Two people lift a welding carriage by a bar on each side. Design that bar.

1. It spans two upright plates whose inner faces are 129 mm apart, and also keeps them at that distance.
2. Each plate has a 9 mm hole on the bar's axis, for a screw from outside.
3. The nearest part of the carriage is 52 mm from the bar's axis. A gloved hand needs 40 mm between.
4. One bar may have to lift 200 N alone.
5. Outdoors, cold to -40 C, with rough handling. Weight counts.
6. 400 a year.

A solid round bar does both jobs: its square ends space the plates, and its middle is the grip. Aluminium saves weight, and anodising protects it. Bar stock already has the right diameter, so the lathe only cuts it to 129 mm, chamfers the ends by 0.5 mm and taps them.

18 mm across leaves 52 - 9 = 43 mm for the gloved hand. It is also strong enough: 200 N in the middle gives 200 x 129 / 4 = 6,450 N mm, and on 573 mm³ that is 11 MPa.

The holes in the plates suit M8. Each thread is 17 mm deep, about twice its diameter, because aluminium threads strip sooner than steel ones. About 90 mm in the middle stays solid.

The part in build123d (millimetres):

```python
"""Handle bar."""

from build123d import *

Z = Vector(0, 0, 1)
CUT = Mode.SUBTRACT
PITCH = {2.5: 0.45, 3: 0.5, 4: 0.7, 5: 0.8, 6: 1, 8: 1.25, 12: 1.5}
COLUMN_L = 129
BAR_D = 18


def facing(at, way):
    return Location(Plane(Vector(at), z_dir=way))


def rod(points, way, d, length, mode=Mode.ADD, skip=0):
    with Locations(*[facing(Vector(p) + way * skip, way) for p in points]):
        Cylinder(d / 2, length, align=(Align.CENTER, Align.CENTER, Align.MIN), mode=mode)


def drilled(points, way, d, depth):
    rod(points, way, d, depth, CUT)


def tapped(points, way, d, depth):
    """A blind thread, drilled two pitches deeper."""
    drilled(points, way, d, depth)
    drilled(points, way, d - PITCH[d], depth + 2 * PITCH[d])


def outline(points, plane=Plane.XY):
    """A sketch through corners (u, v) or (u, v, radius)."""
    with BuildSketch(plane) as sketch:
        Polygon(*[p[:2] for p in points], align=None)
        for u, v, radius in (p for p in points if len(p) > 2):
            fillet(sketch.vertices().sort_by_distance((u, v, 0))[0], radius)
    return sketch.sketch


def turned(points, mode=Mode.ADD):
    """A profile of (diameter, z) or (diameter, z, radius) turned about z."""
    revolve(outline([(d / 2, *rest) for d, *rest in points], Plane.XZ), Axis.Z, mode=mode)


ORIGIN = [(0, 0, 0)]

with BuildPart() as part:
    turned([(0, 0), (BAR_D - 1, 0), (BAR_D, 0.5), (BAR_D, COLUMN_L - 0.5), (BAR_D - 1, COLUMN_L), (0, COLUMN_L)])
    tapped(ORIGIN, Z, 8, 17)
    tapped([(0, 0, COLUMN_L)], -Z, 8, 17)

result = part.part
```
